This piston strikes the tool of a hydraulic rock hammer. Levels are in mm above the cylinder block's lower face.

- Bore: 145. Lower seal housing: 135 bore, levels 0 to 110, outermost seal from 32. Upper: 125 bore, levels 450 to 580; above it nitrogen at 16 bar, in a room 140 wide and 220 high.
- Travel: 105, between the two housings. The tool's face, 135 across, is struck at -125, 30 above the lowest position, through a 120 mm opening that ends at -91; from there up to 0 the way is 140 wide.
- Ring chambers: supply 138 to 170; signal 201 to 221; vent 245 to 265; drive 412 to 444.
- Supply must reach the signal chamber near the top of travel. At impact, signal must join vent.
- 170 bar, about 390 blows a minute, 3.1 kJ each.
- 40 a year.

The piston is its own timing valve, so the chambers place its steps. At rest the lower land covers 110 to 180. After 91 mm of travel its lower edge passes 201 and supply reaches the signal chamber. At impact the neck stands at 210 to 280 and joins signal to vent.

Diameters set the forces. The 145/135 shoulder lifts with 2,199 mm²; the 145/125 one drives with 4,241 mm².

Below, the nose is 115 mm, to pass the 120 mm opening. Nose and cone end 80 mm up, so at the top of travel full diameter starts at level 30, just under the outermost seal. The whole is 740 mm long and about 80 kg, so 3.1 kJ means 8.8 m/s.

I turn it from 16MnCr5, case harden it and grind rods and lands 0.1 mm under their bores: a hard skin for the seals over a core that bears blows. Grooves 1 mm deep round the lands even out the pressure, so the oil doesn't press it sideways.

No inner corner is left sharp: each blow sends about 180 MPa through the piston (half of 7,850 kg/m³ × 5,170 m/s × 8.8 m/s), cracks can start in a sharp corner, and no wheel can grind right into a step. So the nose has a 5 mm radius where its cone begins, each of the five steps between rods and lands a relief groove 3 mm wide and 1 mm deep in the smaller diameter, and every groove, those round the lands too, 1 mm radii at its bottom. The relief grooves lie beside the lands, whose edges still time the blow, and enter the housings by only 3 mm.

CAD program (CadQuery, mm):

```python
"""Hammer piston, standing on its striking face at z = 0, which is level -155 at the lowest position."""

from math import atan2, cos, radians, sin, tan
import cadquery as cq

LAND_D = 145
LOWER_ROD = 135
UPPER_ROD = 125
NOSE_D = 115
PISTON_PLAY = 0.1
PISTON_STEPS = (66, 265, 335, 405, 485, 500, 740)  # nose, lower rod, lower land, neck, upper land, stop, upper rod
BALANCING_GROOVE, BALANCING_PITCH = (1, 3), 16  # rings in the lands that even out the pressure round them
RELIEF_GROOVE = (1, 3)  # depth and width, at each step, where the grinding wheel runs out
CONE_RADIUS, GROOVE_RADIUS = 5, 1  # where the nose's cone begins, and at the bottom of every groove, against cracks


def groove(profile, r, deep, z, width):
    """A groove as deep as its corner radius, so that its walls are the arcs themselves."""
    middle = GROOVE_RADIUS * sin(radians(45))
    return (
        profile.lineTo(r, z)
        .threePointArc((r - middle, z + GROOVE_RADIUS - middle), (r - deep, z + GROOVE_RADIUS))
        .lineTo(r - deep, z + width - GROOVE_RADIUS)
        .threePointArc((r - middle, z + width - GROOVE_RADIUS + middle), (r, z + width))
    )


def relief(profile, r, step, below=False):
    """A relief groove in the smaller diameter, above or below a step."""
    deep, wide = RELIEF_GROOVE
    return groove(profile, r, deep, step - wide if below else step, wide)


def land(profile, r, start, end):
    """A land with its balancing grooves."""
    (deep, wide), count = BALANCING_GROOVE, max(1, (end - start) // BALANCING_PITCH - 1)
    profile = profile.lineTo(r, start)
    for k in range(count):
        z = (start + end - wide) / 2 + (k - (count - 1) / 2) * BALANCING_PITCH
        profile = groove(profile, r, deep, z, wide)
    return profile.lineTo(r, end)


nose, rod, waist, neck, upper, stop, top = PISTON_STEPS
n, lower, big, small = NOSE_D / 2, *((d - PISTON_PLAY) / 2 for d in (LOWER_ROD, LAND_D, UPPER_ROD))

# The nose's cone leans out by this angle and meets the nose in an arc
lean = atan2(lower - 2.5 - n, 7)
tangent = CONE_RADIUS * tan(lean / 2)

# The half section (r, z)
profile = (
    cq.Workplane("XZ")
    .moveTo(0, 0)
    .lineTo(n - 3, 0)
    .lineTo(n, 3)
    .lineTo(n, nose - tangent)
    .threePointArc(
        (n + CONE_RADIUS * (1 - cos(lean / 2)), nose - tangent + CONE_RADIUS * sin(lean / 2)),
        (n + tangent * sin(lean), nose + tangent * cos(lean)),
    )
    .lineTo(lower - 2.5, nose + 7)
    .lineTo(lower, nose + 14)
)
profile = relief(profile, lower, rod, below=True)
profile = land(profile, big, rod, waist)
profile = relief(profile, lower, waist)
profile = relief(profile, lower, neck, below=True)
profile = land(profile, big, neck, upper)
profile = relief(profile, lower, upper).lineTo(lower, stop)
profile = relief(profile, small, stop)

result = (
    profile.lineTo(small, top - 6)
    .lineTo(small - 2, top)
    .lineTo(0, top)
    .close()
    .revolve(360, (0, 0, 0), (0, 1, 0))
)
```
